An iron wedge core has to become the tight, rust-free gate of a DN100 water valve. Design its covering. Heights are from the bore's axis, shut; widths are from the stem's axis.

- Core: faces 9.3 mm either side at axis height, sloping 8°; lower edge radius 46.3; stem hole 27 mm; nut slot 58.2 × 12.6 mm with its floor at 53.5 and a 35 mm throat above.
- Body: seats 12.75 mm either side at axis height, the same slope; bore radius 49.75.
- A 20 mm stem runs in the hole. A loose nut, with a 54 × 9 mm base and a 30 mm boss, sits in the slot and pulls with up to 13 kN.
- Hard shoes cap the core's sides from 53 mm outwards. They alone slide in the body.
- Tight at 17.6 bar from either side; drinking water, or heating water at 115 °C.
- 4,000 a year.

Sealing and rust protection can be one skin if it is bonded everywhere, so EPDM is injected round the primed core and vulcanised on.

The sealing faces and the lower edge get 4.5 mm, or about 3.4 for a short length at the crown. They stand at 13.8 mm and at a radius of 50.8, about 1 mm past the coated seats. That squeezes the rubber by some 23%, enough to follow a rough casting. Low on the mouths of the shoes, a strip 2 mm wide has only 2.3 mm of rubber on the lower edge and about 1.8 on the faces. It is squeezed by about half and will wear first, but the full 4.5 mm beside it does the sealing.

Elsewhere 1.5 mm is enough to cover the iron, and a thin skin yields less under the nut. It leaves the nut 0.6 mm at each end and in height, and the stem 2 mm all round in a 24 mm hole, which a drawn pin forms.

The rubber laps 1.8 mm over the mouth of each shoe, but leaves the sliding flanks bare. The shoe narrows outwards, which helps the lap to hold it, but each flank does so by only 0.03 mm under the lap. It takes a bond to hold the shoe surely and to keep water from the iron inside: the mouths must be primed for the rubber, like the core. The shoes also hold the core in the mould, so no support pins leave holes in the skin.

CAD program (build123d, mm):

```python
"""Wedge rubber."""

import math
from functools import cache
from build123d import *

bore_d = 100
seat_half = 13
seat_angle = 8
seat_bow = 500
floor_angle = 55
pocket_half = 23.5
channel_half = 7
channel_l = 64
draft = 1
squeeze, seal_skin, skin, wedge_draft = 0.8, 4.5, 1.5, 2
disc_r, disc_z, panel_r, web_half, tube_d, stem_hole = 55, 1, 40, 4.5, 38, 24
guide_play, tip_play = 0.7, 1  # the shoes meet their channels before the wedge meets the stem
shoe_y = 53
shoe_top = 24
shoe_wall = 1.8
shoe_edge = 1.2
end_fit = 0.4
wing_half, guide_stock = 7.5, 2
head_half, head_l, head_z, head_top = 19.5, 43, 31.5, 77  # its hooks lift the wedge against the full pressure
nut_l = 54
nut_base = 9
nut_h = 26
nut_z, nut_play, nut_throat = 55, 0.6, 32  # the nut's slot
core_floor = bore_d / 2 + squeeze - seal_skin
shoe_half, shoe_tip = channel_half - guide_play, channel_l - tip_play
tenon_half, tenon_tip, tenon_top = (size - shoe_wall for size in (shoe_half, shoe_tip, shoe_top))
shoe_places = [Rot(0, 0, turn) * Pos(0, shoe_y, 0) for turn in (0, 180)]


def tan(degrees):
    return math.tan(math.radians(degrees))


def floor_z(r, y):
    """The height at y of the slope that leaves a floor of radius r."""
    return (y * math.cos(math.radians(floor_angle)) - r) / math.sin(math.radians(floor_angle))


def floor_outline(r, half_l, top, arched=False):
    """Seen along the pipe: the bore's floor, running out at a tangent to upright sides."""
    y = r * math.cos(math.radians(floor_angle))
    z, knee = floor_z(r, y), floor_z(r, half_l)
    with BuildSketch(Plane.YZ) as outline:
        with BuildLine():
            ThreePointArc((-y, z), (0, -r), (y, z))
            Polyline((y, z), (half_l, knee), (half_l, top))
            if arched:
                ThreePointArc((half_l, top), (0, top + half_l), (-half_l, top))
            else:
                Line((half_l, top), (-half_l, top))
            Polyline((-half_l, top), (-half_l, knee), (-y, z))
        make_face()
    return outline.sketch


def lens(half):
    """What lies between two bowed, sloping faces that stand half from the wedge's middle."""
    with BuildPart() as between:
        Box(4 * pocket_half, 2 * channel_l, 2 * head_top + 2)
        for turn in (0, 180):
            with Locations(Rot(0, 0, turn) * Pos(half, 0, 0) * Rot(0, seat_angle, 0) * Pos(-seat_bow, 0, 0)):
                Cylinder(seat_bow, 4 * head_top, rotation=(0, 0, 180), mode=Mode.INTERSECT)
    return between.part


@cache
def wedge(face=0, rest=0, taper=0):
    """The wedge without its guides and stem hole, less a skin on the sealing faces and on the rest."""
    half, floor = seat_half + squeeze - face, bore_d / 2 + squeeze - face
    with BuildPart() as panel:
        with BuildSketch(Plane.YZ.offset(pocket_half)):
            Circle(panel_r + rest + 3)
        extrude(amount=web_half - rest - pocket_half, taper=10)
        fillet(panel.faces().sort_by(Axis.X)[0].edges(), 2 + rest)
    with BuildPart() as head:  # arched to clear the domed bonnet above when the valve is open; its faces stand back from the seat
        with BuildSketch(Plane.XZ) as arch:
            with Locations((0, head_z + rest)):
                Rectangle(2 * (head_half - rest), head_top - head_z - 2 * rest, align=(Align.CENTER, Align.MIN))
            fillet(arch.vertices().group_by(Axis.Y)[-1], head_half - rest - 1)
        extrude(amount=head_l, both=True)
        with BuildSketch(Plane.YZ):
            RectangleRounded(2 * (head_l - rest), 2 * (head_top - rest) + 2, 8 - rest)
        extrude(amount=pocket_half, both=True, taper=taper, mode=Mode.INTERSECT)
        add(lens(seat_half + squeeze - seal_skin + skin - rest), mode=Mode.INTERSECT)
    with BuildPart() as wings:  # they carry the guides
        with BuildSketch(Plane.YZ):
            with Locations([(s * (shoe_y + shoe_wall - rest - 5), shoe_top + skin - rest) for s in (1, -1)]):
                RectangleRounded(10, shoe_top, 1, align=(Align.CENTER, Align.MAX))
        extrude(amount=wing_half - rest, both=True, taper=taper)
    with BuildPart() as gate:
        add(lens(half))
        add([panel.part, panel.part.mirror(Plane.YZ)], mode=Mode.SUBTRACT)
        Cylinder(tube_d / 2 - rest, 2 * head_top, rotation=(0, 0, 90))
        extrude(floor_outline(floor, disc_r - rest, disc_z, arched=True), pocket_half, both=True, taper=taper, mode=Mode.INTERSECT)
        if not face:
            fillet(gate.edges(Select.NEW), 1)
        add([head.part, wings.part])
        for side in (1, -1):  # the slot for the nut
            with BuildSketch(Plane.YZ.offset(side * pocket_half)):
                with Locations((0, nut_z - rest)):
                    RectangleRounded(nut_l + 2 * (nut_play + rest), nut_base + nut_play + 2 * rest, 1 + rest, align=(Align.CENTER, Align.MIN))
                    Rectangle(nut_throat + 2 * rest, nut_h, align=(Align.CENTER, Align.MIN))
                if taper:
                    offset(amount=pocket_half * tan(taper), kind=Kind.INTERSECTION)
            extrude(amount=-side * pocket_half, taper=taper, mode=Mode.SUBTRACT)
    return gate.part


@cache
def core_blank():
    """The core as cast, solid, with stock on its two guides; these reach down to its floor."""
    with BuildPart() as core:
        extrude(floor_outline(core_floor, tenon_tip + guide_stock, tenon_top + guide_stock), tenon_half + guide_stock, both=True, taper=wedge_draft)
        Box(2 * pocket_half, 2 * shoe_y, 2 * head_top, mode=Mode.SUBTRACT)
        add(wedge(seal_skin, skin, wedge_draft))
    return core.part


@cache
def make_wedge_core():
    with BuildPart() as core:
        Box(2 * pocket_half, 2 * shoe_y, 2 * head_top)
        Box(2 * tenon_half, 2 * tenon_tip, 2 * tenon_top)
        add(core_blank(), mode=Mode.INTERSECT)
        Cylinder(stem_hole / 2 + skin, 2 * head_top, mode=Mode.SUBTRACT)
    return core.part


def shoe_block(half, tip, top, floor, taper, edge):
    """A shoe's outside or its hollow, along Y from its mouth."""
    with BuildPart() as block:
        with BuildSketch(Plane.XZ):
            Rectangle(2 * half, 2 * top)
        extrude(amount=shoe_y - tip, taper=taper)
        extrude(Pos(0, -shoe_y, 0) * floor_outline(floor, tip + 1, top + 1), pocket_half, both=True, mode=Mode.INTERSECT)
        fillet(block.edges().filter_by(lambda e: e.center().Y > 0.1), edge)
    return block.part


def shoe_outside():
    return shoe_block(shoe_half, shoe_tip, shoe_top, core_floor + end_fit + shoe_wall, draft, shoe_edge)


def wedge_outside():
    """The rubber's outer faces."""
    with BuildPart() as gate:
        add(wedge())
        Cylinder(stem_hole / 2, 2 * head_top, mode=Mode.SUBTRACT)
    return gate.part


def shod_core():
    """The core in its shoes, which hold it in the rubber's mould."""
    with BuildPart() as core:
        add([make_wedge_core(), *[place * shoe_outside() for place in shoe_places]])
    return core.part


with BuildPart() as rubber:
    add(wedge_outside())
    add(shod_core(), mode=Mode.SUBTRACT)

result = rubber.part
```
